A 400 W servo motor of 1.6 kg drives a robot's elbow by belt, and it needs a mounting that carries it in a window of the cast link and lets it shift 3 mm to tension the belt; 500 are needed a year. From the motor's axis, with x toward the driven pulley, the link offers a machined floor from x = −46.5 to 51 and 41 mm to either side, narrowing behind x = −21 to 32 mm at x = −34 and to 8 mm at its end, with M4 threads at (40, ±32) and (−37, 0), round a window about 65 mm square that widens to ±41 mm where x is within ±18. The motor's 60 mm square flange lies level with the floor, with a 50 mm pilot 2 mm high and four screw holes for M4 on a 70 mm circle; its pulley begins 8 mm above the floor, and the belt's driving pull reaches 135 N.

The motor has to come out through the window with its mounting, so I put a flat plate on the outside of the floor and hang the motor under it. Laser-cut S235, 4 mm thick, leaves 4 mm below the pulley and gives the motor's M4 screws nearly six turns of thread.

The plate is 92.5 × 78 mm. It narrows toward the rear as the floor does, and stays 2 mm or more inside it, so it can slide.

Three slots, 4.5 mm wide with 3 mm of travel, point along the belt. Once tightened to 4 N m, each M4 clamps with about 5 kN. Friction then holds 3 × 5,000 × 0.15 = 2,250 N. Both strands of the belt pull at the motor, and even with each tensioned to the full driving pull that is 2 × 135 = 270 N. The centre hole is 50.3 mm and only clears the pilot, because the belt's tension sets the position and not a close fit. Zinc plating keeps rust off.

CAD program (build123d, mm):

```python
"""J3 motor plate."""

import math
from collections import namedtuple
from build123d import *

FRONT, REAR, LEFT, RIGHT, UP, DOWN = (Vector(v) for v in ((1, 0, 0), (-1, 0, 0), (0, 1, 0), (0, -1, 0), (0, 0, 1), (0, 0, -1)))
LEAD_IN = 0.5
PILOT_PLAY = 0.04
DOWEL_TRAVEL = 0.5  # either way, in the slot of a dowel that only clocks its piece
PITCH = {3: 0.5, 4: 0.7, 5: 0.8, 6: 1, 8: 1.25, 10: 1.5, 12: 1.75}
CLEAR = {3: 3.4, 4: 4.5, 5: 5.5, 6: 6.6, 8: 9, 10: 11}
COUNTERSINK = 2.24  # times the thread, for ISO 10642
Bolts = namedtuple("Bolts", "circle count thread")
Motor = namedtuple("Motor", "watts frame flange stator brake encoder pilot bolts shaft shoulder reach keys grams")
SMALL_MOTOR = Motor(150, 40, 5, 62, 28, (30, 18), 30, Bolts(46, 4, 4), 8, 6.5, 25, (), 780)
MOTORS = {
    "J1": Motor(1000, 80, 7, 105, 0, (60, 24), 70, Bolts(90, 4, 5), 19, 8.5, 70, (23, 58.5), 2900),
    "J2": Motor(750, 80, 7, 76, 34, (60, 24), 70, Bolts(90, 4, 5), 19, 5, 30, (18.5,), 2900),
    "J3": Motor(400, 60, 6, 72, 31, (46, 22), 50, Bolts(70, 4, 4), 14, 8, 30, (18.5,), 1600),
    "J4": SMALL_MOTOR._replace(stator=58, brake=0, shoulder=3, reach=46, grams=560),
    "J5": SMALL_MOTOR,
    "J6": SMALL_MOTOR,
}
MOTOR_PLATE = {"J1": 5, "J2": 5, "J3": 4, "J4": 4, "J5": 4, "J6": 4}
CLAMPS = {"J1": (5, [(x, y) for x in (-22, 22) for y in (-56, 56)]), "J2": (5, [(32, -52), (32, 52), (-52, 0)]),
          "J3": (4, [(40, -32), (40, 32), (-37, 0)]), "J5": (4, [(0, -33), (0, 33)]), "J6": (4, [(0, -33), (0, 33)])}
MOTOR_PLAN = {"J1": [(42, 41), (31, 46), (31, 64), (-31, 64), (-42, 41)], "J2": [(44.5, 50), (38.5, 58.5), (-20, 58.5), (-43.5, 41), (-59.5, 9)],
              "J3": [(48.5, 39), (-19, 39), (-31.5, 31), (-44, 7)], "J5": [(22.5, 25), (8, 39.5), (-8, 39.5), (-22.5, 25)]}
TENSION = 3  # travel in the plates' slots
SIDE_CLIPS = {"left": (8, 57), "right": (8, -57)}  # screws of the harness clips on the J1 motor plate: places toward the driven pulley and across
BRIDGE_SCREWS, BRIDGE_DOWELS = [(x, y) for x in (-16, 16) for y in (-44.5, 44.5)], [(0, -44.5), (0, 44.5)]
HEAT_BLOCK, HEAT_SCREWS, PAD = (40, 13, 60), [(-12, 0), (12, 0)], 1
HEAT_Y = -MOTORS["J2"].frame / 2 - PAD - HEAT_BLOCK[1] / 2


def turned(profile, at=(0, 0, 0), way=UP):
    """A body of revolution from (radius, height) corners."""
    with BuildPart() as body:
        with BuildSketch(Plane.XZ):
            add(outline(profile))
        revolve(axis=Axis.Z)
    return Plane(at, z_dir=way) * body.part


def outline(corners, radius=0):
    """A polygon with rounded corners."""
    area = sum(a[0] * b[1] - a[1] * b[0] for a, b in zip(corners, [*corners[1:], corners[0]]))
    face = Face(Wire.make_polygon(corners if area > 0 else corners[::-1]))
    return face.fillet_2d(radius, face.vertices()) if radius else face


def stadium(between, wide):
    with BuildSketch() as slot:
        SlotCenterToCenter(between, wide)
    return slot.face()


def both_sides(half):
    """The corners of a shape that is symmetric about its first axis."""
    return [*half, *((a, -b) for a, b in half[::-1] if b)]


def prism(plane, face, start, end, taper=0):
    with BuildPart() as body:
        extrude(plane.offset(start) * face, amount=end - start, taper=taper)
    return body.part


def bolts(plane, pattern, z=0):
    """The places of a bolt circle, half a pitch off the plane's x axis."""
    turns = [2 * math.pi * (k + 0.5) / pattern.count for k in range(pattern.count)]
    return on(plane, [(pattern.circle / 2 * math.cos(t), pattern.circle / 2 * math.sin(t)) for t in turns], z)


def on(plane, spots, z=0):
    return [plane.from_local_coords((x, y, z)) for x, y, *_ in spots]


QUARTERS = [(1, 1), (-1, 1), (-1, -1), (1, -1)]
Cut = namedtuple("Cut", "name kind way spots size depth")


def cut_bodies(cut):
    """What a cut takes away."""
    r, deep = cut.size / 2, cut.depth
    if cut.kind in ("face", "pocket"):  # size: the cutter, which rounds the corners
        plane = Plane(cut.spots[0], z_dir=cut.way)
        return [prism(plane, outline([tuple(plane.to_local_coords(p))[:2] for p in cut.spots], r), 0, deep)]
    if cut.kind == "slot":
        a, b = map(Vector, cut.spots)
        return [prism(Plane((a + b) / 2, b - a, cut.way), stadium((b - a).length, cut.size), 0, deep)]
    if cut.kind == "countersink":  # size: the screw
        hole, head = CLEAR[cut.size] / 2, COUNTERSINK * r
        profile = [(0, 2), (head, 2), (head, 0), (hole, hole - head), (hole, -deep), (0, -deep)]
    elif cut.kind == "tap":
        core, end = round(cut.size - PITCH[cut.size] + 0.01, 1) / 2, deep + 2 * PITCH[cut.size]
        profile = [(0, 2), (r, 2), (r, -deep), (core, -deep), (core, -end), (0, -end - 0.36 * core)]
    else:
        profile = {"drill": [(0, 2), (r, 2), (r, -deep), (0, -deep - 0.36 * r)],
                   "ream": [(0, 2), (r, 2), (r, -deep), (r - 0.1, -deep), (r - 0.1, -deep - 0.5), (0, -deep - 0.5 - 0.36 * (r - 0.1))],
                   **dict.fromkeys(("recess", "line bore", "inner face"), [(0, 0), (r, 0), (r, deep), (0, deep)]),
                   "back face": [(0, 0), (r, 0), (r, -deep), (0, -deep)],
                   "seat": [(0, 0), (r, 0), (r, deep - LEAD_IN), (r + LEAD_IN + 0.1, deep + 0.1), (0, deep + 0.1)]}[cut.kind]
    body = turned(profile)
    return [Plane(p, z_dir=cut.way) * body for p in cut.spots]


def dowel_cuts(face, reach, d, deep):
    """The seats of two dowels on a face's x axis: a reamed hole locates the piece, and a slot in line with it clocks it."""
    end = d / 2 + DOWEL_TRAVEL
    return [Cut("dowel hole", "ream", face.z_dir, on(face, [(-reach, 0)]), d, deep),
            Cut("dowel slot", "pocket", face.z_dir, on(face, [(reach + x * end, y * d / 2) for x, y in QUARTERS], -deep), d / 2 + 1, deep)]


Plate = namedtuple("Plate", "blank thick taps sinks cuts", defaults=[(), (), ()])


def plate_cuts(plate):
    return [Cut(name, kind, UP, on(Plane.XY, spots, plate.thick), thread, plate.thick + 2)
            for name, kind, holes in (("tapped holes", "tap", plate.taps), ("countersunk holes", "countersink", plate.sinks)) for thread, spots in holes]


def circle_spots(pattern):
    return [(p.X, p.Y) for p in bolts(Plane.XY, pattern)]


def motor_plate(joint):
    """The motor's pilot in the middle, and slots in which the plate slides to tension the belt."""
    motor, (thread, clamps) = MOTORS[joint], CLAMPS[joint]
    with BuildSketch() as blank:
        add(outline(both_sides(MOTOR_PLAN[joint]), 4))
        Circle(motor.pilot / 2 + (-1 if joint == "J1" else 0.15), mode=Mode.SUBTRACT)
        with Locations(*clamps):
            SlotCenterToCenter(TENSION, CLEAR[thread], mode=Mode.SUBTRACT)
        if joint == "J2":
            with Locations((0, HEAT_Y)), Locations(*HEAT_SCREWS):
                Circle(CLEAR[4] / 2, mode=Mode.SUBTRACT)
    thick, taps = MOTOR_PLATE[joint], [(motor.bolts.thread, circle_spots(motor.bolts))]
    if joint == "J1":  # bored and dowelled, which centres the brake on the shaft
        return Plate(blank.face(), thick, [*taps, (4, [*BRIDGE_SCREWS, *SIDE_CLIPS.values()])],
                     cuts=[Cut("pilot of the motor", "seat", UP, [(0, 0, -0.5)], motor.pilot + PILOT_PLAY, thick + 0.5),
                           *dowel_cuts(Plane((0, 0, thick), LEFT, UP), BRIDGE_DOWELS[1][1], 4, thick + 0.5)])
    return Plate(blank.face(), thick, taps)


plate = motor_plate("J3")

with BuildPart() as piece:
    extrude(plate.blank, amount=plate.thick, dir=UP)
    for cut in (*plate.cuts, *plate_cuts(plate)):
        add(cut_bodies(cut), mode=Mode.SUBTRACT)

result = piece.part
```
